- One of the thin walls in a counterflow air-to-air heat exchanger. Fresh air flows over its front face.
- Datum: core centre, seen from the front.
- Air enters at the upper right slope and leaves at the lower left. The other two slopes must be shut on this face.
- Casing: 466 × 240 mm outside, 45-degree slopes, side flats of 20 mm. A soft potting bed lies from 1 to 3.5 mm inside it, along top, bottom and side flats.
- Stack pitch 1.5 mm, including 0.1 mm of glue.
- The next plate has short hollow ribs centred at x -80, 0, 80 and y -63, -13, 37, 87; this plate must not sink into them.
- Up to 600 Pa, condensate, -10 to 40 °C.
- 93 per unit: 279,000 a year.

At 279,000 a year, spacers have to be part of the plate, so I emboss them in 0.15 mm aluminium foil (soft 3003-O), stamped in one tool. Foil this thin hardly resists heat; the air films do.

Every rib rises 1.25 mm, which with foil and glue makes the 1.5 mm pitch. The 25-degree flanks stretch the foil by about 10% locally (1 / cos 25°). Half-hard H14 this thin breaks at roughly 1 to 3%, so the ribs would split and leak. That is why the foil is soft 3003-O, which bears some 15%. That margin is small, and is to be proved on the first stampings.

Bars along the upper left and lower right slopes shut those faces. Four ribs at 45 degrees lead the air in and out. Twelve short ribs hold the middle open; being short, their hollow backs give the air no fast lane.

The short ribs stand at y -87, -37, 13 and 63, at least 24 mm from the next plate's, so they cannot nest. The outline is 2.5 mm inside the casing, so the edges dip 1 mm into the potting.

CAD program (CadQuery, mm):

```python
"""Supply plate."""

from math import radians, sqrt, tan
import cadquery as cq

T = 1
CORE_WIDE = 466
CORE_HIGH = 240
CORE_TIP = 20
SLANT = (CORE_HIGH - CORE_TIP) / 2
FOIL = 0.15  # soft 3003-O; half-hard foil would split at the ribs
PITCH = 1.5
GLUE = 0.1
PLATE_INSET = T + 1.5


def core_outline(inset):
    x, y, cut = CORE_WIDE / 2 - inset, CORE_HIGH / 2 - inset, SLANT - inset * (2 - sqrt(2))
    quarter = [(x, y - cut), (x - cut, y)]
    half = quarter + [(-u, v) for u, v in quarter[::-1]]
    return half + [(-u, -v) for u, v in half]


def core_ribs(hand, level):
    """Raised edges that shut two of the four sloping faces, and ribs that space a plate from the next one and guide the air."""
    rise, slope = PITCH - FOIL - GLUE, 25
    run = 2 * rise / tan(radians(slope))
    (x0, y0), (x1, y1) = core_outline(PLATE_INSET)[:2]
    shut_x, shut_y = (x0 + x1) / 2, (y0 + y1) / 2
    ribs = [((x, 12 * hand + y), 0, 30, 2) for x in (-80, 0, 80) for y in (-75, -25, 25, 75)]  # short, so that their hollow backs give the air no fast lane
    ribs += [((k * x, -k * hand * y), -45 * hand, long, 2) for x, y, long in ((160, 4, 90), (140, 60, 40)) for k in (-1, 1)]
    ribs += [((k * hand * shut_x, k * shut_y), -45 * hand, 200, 10) for k in (-1, 1)]
    solids = cq.Workplane("XY")
    for (x, y), angle, long, wide in ribs:
        solids.add(
            cq.Workplane("XY", origin=(x, y, level))
            .transformed(rotate=(0, 0, angle))
            .rect(long + run, wide + run)
            .extrude(rise, taper=90 - slope)
        )
    return solids


hand = -1

outline = cq.Workplane("XY").polyline(core_outline(PLATE_INSET)).close().extrude(PITCH)

result = (
    cq.Workplane("XY")
    .box(2 * CORE_WIDE, 2 * CORE_HIGH, FOIL, centered=(True, True, False))
    .union(core_ribs(hand, FOIL))
    .cut(core_ribs(hand, 0))
    .intersect(outline)
)
```
